Behind the seam of a toy robot's left leg, this half closes the leg and forms its heel. The datum is the hip axis at the robot's mid-plane, x outward, y rearward: the front half meets it at y = 0 and offers 5.2 mm screw bosses at x = 22, z = -8.4, ending at y = 1.2, and at x = 11 and 41, z = -37.5, ending at y = -10. Half of the hip pivot belongs to it, turning in a 14.3 mm hole through a wall from x = 7.8 to 9.8, with 18.8 mm of room behind down to x = 4.7. The floor is at z = -45; the robot's weight, about 2.2 N acting some 98 mm above the floor, must not tip it back on a 10° slope, and a foot may be pushed sideways with 70 N. Yearly need: 100,000.

The heel decides backward stability. With the robot's centre of mass perhaps 98 mm up, a 10° slope moves it 17 mm back. The sole's 0.55° of draft lets the robot rock back that much further, which makes it 18 mm, so the heel extends 21 mm at the sole and 22 mm just above. The margin, about 3 mm if the centre of mass lies over the hip axis, is small and needs a test.

The screws go in from here and should not show from the front. Their heads sink in 5.5 mm wells with 1.8 mm floors. The toe's bosses end well ahead of the seam, so two hollow posts reach forward to them, and each post takes the boss's end in a socket 1.2 mm deep. That lines up the halves and carries shear past the screws.

The half stub of 14 mm and half flange of 18.4 mm complete the pivot, with a root rounded by 0.5 mm. Two webs tie the stub to the outside of the thigh.

I mould it in ABS with 1.8 mm walls, drawn along y.

The part in CadQuery (millimetres):

```python
"""Left leg rear."""

import math
from itertools import accumulate
import cadquery as cq

HIP_Z = 45
LIMB_WALL = 1.8
RIB = 1.2
RIB_DRAFT = 0.6
PLAY = 0.2
CLEAR_D = 2.9
BOSS_D = 5.2
WELL_D = 5.5
WELL_FLOOR = 1.8
POST_D, BOSS_SEAT = WELL_D + 2 * RIB, 1.2  # a well's outside, and how deep a limb's boss sits in it to locate the halves
STUB_L = 2.6
HIP_STUB_D, HIP_BORE_D, HIP_FLANGE_D, HIP_FLANGE_T, HIP_ROOT_R = 14, 8, 18.4, 2.6, 0.5  # the leg's own flange takes a pull or a wrench; its wheel only clicks
HIP_X = 10.1
THIGH = [(-33, 10.3, 35.4, 13.6), (-12, 10.2, 33.8, 13.2), (0, 10.1, 32.4, 12.3), (5, 10.1, 30.8, 11.1), (8.5, 10.2, 28.6, 8.7), (11, 10.7, 25.6, 5.1), (12, 12.4, 22, 1.2)]
BOOT = [(-45.4, 5, 47), (-44.2, 2.5, 49.7), (-42, 1.4, 50.8), (-38, 1.5, 50.4), (-32, 3.2, 47.6), (-27.6, 6.4, 43), (-24.8, 9.6, 37.6), (-23.2, 14, 31)]
HEEL = [20.6, 21.8, 22, 20.6, 17.4, 14.6, 12, 7]  # depth behind the seam at the boot's rows
LEG_RINGS = [(-15.2, 13, 9.9, 35.3, 14.3), (-20.8, 6, 9.9, 35.7, 14.5)]  # z, slant, x0, x1, depth
BOOT_LINES, SOLE_LINE_Z, LINE_W, LINE_DEPTH = (5, 46.4), -41, 0.5, 0.4
LEG_SCREWS = [(22, -8.4, BOSS_SEAT), (11, -37.5, -10), (41, -37.5, -10)]  # x, z, and y of the boss's face; driven from behind
THIGH_WEBS = (5.4, -5.4)  # they carry the stub's wall across to the outside of the thigh
FULL = [(0, 0), (0.008, 0.85), (0.14, 1.15), (0.86, 1.15), (0.992, 0.85), (1, 0)]
FLAT_INSIDE = [(0, 0), (0.006, 0.7), (0.01, 1.15), (0.012, 1.15), (0.4, 1.2), (0.9, 1.1), (0.992, 0.5), (1, 0)]


def block(x0, x1, z0, z1, y0, y1, taper=RIB_DRAFT):
    """A rib or pocket that has these sizes at y0, and narrows toward y1 (widens, with a negative taper)."""
    (x0, x1), (z0, z1) = sorted((x0, x1)), sorted((z0, z1))
    if taper < 0:
        grow = -abs(y1 - y0) * math.tan(math.radians(taper))
        x0, x1, z0, z1, y0, y1, taper = x0 - grow, x1 + grow, z0 - grow, z1 + grow, y1, y0, -taper
    plane = cq.Plane(((x0 + x1) / 2, y0, (z0 + z1) / 2), (1, 0, 0), (0, y1 - y0, 0))
    return cq.Workplane(plane).rect(x1 - x0, z1 - z0).extrude(abs(y1 - y0), taper=taper)


def rod(x, z, d, y0, y1, taper=RIB_DRAFT):
    """A round post or hole along y, d across at y0."""
    start, way, length = cq.Vector(x, y0, z), cq.Vector(0, y1 - y0, 0), abs(y1 - y0)
    if taper:
        tip = d / 2 - length * math.tan(math.radians(taper))
        return cq.Workplane(obj=cq.Solid.makeCone(d / 2, tip, length, start, way))
    return cq.Workplane(obj=cq.Solid.makeCylinder(d / 2, length, start, way))


def half_space():
    return cq.Workplane("XY").box(400, 200, 400, centered=(True, False, True))


def even(rows, count):
    """Rows at even steps, on curves that pass through the given ones and never overshoot them."""
    steps = [math.hypot(b[0] - a[0], max(abs(v - u) for u, v in zip(a[1:], b[1:]))) for a, b in zip(rows, rows[1:])]
    rates = [[(v - u) / h for u, v in zip(a, b)] for a, b, h in zip(rows, rows[1:], steps)]
    slopes = [rates[0], *([2 * p * q / (p + q) if p * q > 0 else 0 for p, q in zip(a, b)] for a, b in zip(rates, rates[1:])), rates[-1]]
    starts, out = [0, *accumulate(steps)], []
    for i in range(count):
        s = starts[-1] * i / (count - 1)
        k = max(j for j in range(len(steps)) if starts[j] <= s)
        t, h = (s - starts[k]) / steps[k], steps[k]
        out.append([(1 + 2 * t) * (1 - t) ** 2 * a + t * (1 - t) ** 2 * h * p + t * t * (3 - 2 * t) * b + t * t * (t - 1) * h * q
                    for a, b, p, q in zip(rows[k], rows[k + 1], slopes[k], slopes[k + 1])])
    return out


def shrunk(rows, wall):
    """The same rows, one wall smaller on every side."""
    z0, z1, x0, x1, deep = rows[0][0], rows[-1][0], min(r[1] for r in rows), max(r[2] for r in rows), max(r[3] for r in rows)
    inward = lambda v, lo, hi: lo + wall + (v - lo) * (1 - 2 * wall / (hi - lo))
    return [(inward(z, z0, z1), inward(a, x0, x1), inward(b, x0, x1), d * (1 - wall / deep)) for z, a, b, d in rows]


def stack(rows, outline, count, at=cq.Location()):
    """Half of a smooth body, lofted upward through rows of z, x0, x1 and depth."""
    unit = cq.Edge.makeBezier([cq.Vector(u, v, 0) for u, v in outline])
    deepest, past, sections = max(unit.positionAt(k / 50).y for k in range(51)), 0.3, []
    for z, x0, x1, depth in even(rows, count):
        points = [cq.Vector(x0 + u * (x1 - x0), v / deepest * (depth + past) - past, z) for u, v in outline]
        wire = cq.Wire.assembleEdges([cq.Edge.makeBezier(points), cq.Edge.makeLine(points[-1], points[0])])
        sections.append(wire.moved(at))
    return cq.Workplane(obj=cq.Solid.makeLoft(sections)).intersect(half_space())


def hip_stub():
    """Half of a leg's journal and flange."""
    face, r, root = HIP_X - STUB_L, HIP_STUB_D / 2, HIP_ROOT_R
    wheel_x = face - HIP_FLANGE_T
    flange = (
        cq.Workplane("YZ", origin=(wheel_x - 1, 0, 0))
        .circle(HIP_FLANGE_D / 2)
        .extrude(HIP_FLANGE_T + 2)
        .intersect(block(wheel_x, face, -HIP_FLANGE_D, HIP_FLANGE_D, 0, HIP_FLANGE_D))
    )
    s = root * (1 - math.sqrt(0.5))
    journal = (
        cq.Workplane("XY")
        .moveTo(face - 1, 0)
        .lineTo(face - 1, r + root)
        .lineTo(face, r + root)
        .threePointArc((face + s, r + s), (face + root, r))
        .lineTo(HIP_X - root, r)
        .threePointArc((HIP_X - s, r + s), (HIP_X, r + root))
        .lineTo(HIP_X + 1, r + root)
        .lineTo(HIP_X + 1, 0)
        .close()
        .revolve(360, (0, 0, 0), (1, 0, 0))
    )
    return flange.union(journal).intersect(half_space())


def boot(inset=0.0):
    rows = [(z, x0, x1, heel) for (z, x0, x1), heel in zip(BOOT, HEEL)]
    return stack(shrunk(rows, inset), FULL, 24).intersect(block(-10, 60, inset - HIP_Z, 0, 0, 45, taper=0.55))


def thigh(inset=0.0):
    return stack(shrunk([(THIGH[0][0] - 2 * inset, *THIGH[0][1:]), *THIGH[1:]], inset), FLAT_INSIDE, 24)


def leg_ring(z, slant, x0, x1, depth):
    w = (x1 - x0) / 2 / math.cos(math.radians(slant))
    rows = [(3.8 * math.sin(a), -w + 2.6 * (1 - math.cos(a)), w - 3.4 * (1 - math.cos(a)), depth - 3.4 * (1 - math.cos(a))) for a in map(math.radians, range(-75, 76, 25))]
    at = cq.Location(cq.Vector((x0 + x1) / 2, 0, z), cq.Vector(0, 1, 0), -slant)
    return stack(rows, FLAT_INSIDE, 9, at)


def boot_line(x, way):
    """A V-groove round one flank of the boot. One side lies along the pull and the other across it, so both its edges are blunt."""
    wall_x = x - way * LINE_W / 2
    normal = cq.Vector(way, math.tan(math.radians(RIB_DRAFT)), 0)
    wall = cq.Face.makePlane(300, 300, cq.Vector(wall_x, 0, 0), normal)
    section = wall.intersect(boot(LINE_DEPTH - 0.05).val()).Faces()[0]
    core = cq.Solid.extrudeLinear(section.translate(cq.Vector(-5, 0, 0)), cq.Vector(10, 0, 0))
    groove = block(wall_x, x + way * 2, SOLE_LINE_Z + 0.1, -15, 0, 40, taper=-RIB_DRAFT)
    return groove.cut(cq.Workplane(obj=core))


# Half of the left leg, about the middle of the hips
lines = block(-5, 60, SOLE_LINE_Z - LINE_W / 2, SOLE_LINE_Z + LINE_W / 2, -1, 40, taper=-RIB_DRAFT).cut(boot(LINE_DEPTH))

room = boot(LIMB_WALL).union(thigh(LIMB_WALL))
for x, z, face in LEG_SCREWS:
    room = room.cut(rod(x, z, POST_D, face - BOSS_SEAT, 40, -RIB_DRAFT))
for z in THIGH_WEBS:
    room = room.cut(block(HIP_X, 40, z - 0.7, z + 0.7, 0, 20, taper=-RIB_DRAFT))

leg = boot().cut(lines)
for x, way in zip(BOOT_LINES, (-1, 1)):
    leg = leg.cut(boot_line(x, way))
leg = leg.union(thigh())
for ring in LEG_RINGS:
    leg = leg.union(leg_ring(*ring))
leg = leg.cut(room).union(hip_stub())
leg = leg.cut(
    cq.Workplane("YZ", origin=(HIP_X - STUB_L, 0, 0)).circle(HIP_BORE_D / 2).extrude(STUB_L + LIMB_WALL + 1)
)
for x, z, face in LEG_SCREWS:
    if face < 0:
        leg = leg.union(rod(x, z, POST_D, face - BOSS_SEAT, 0, -RIB_DRAFT))
    leg = (
        leg.cut(rod(x, z, WELL_D, face + WELL_FLOOR, 27, -RIB_DRAFT))
        .cut(rod(x, z, CLEAR_D, face - 1, face + WELL_FLOOR + 1, 0))
        .cut(rod(x, z, BOSS_D + PLAY, face, face - BOSS_SEAT, -5))
    )

result = leg
```
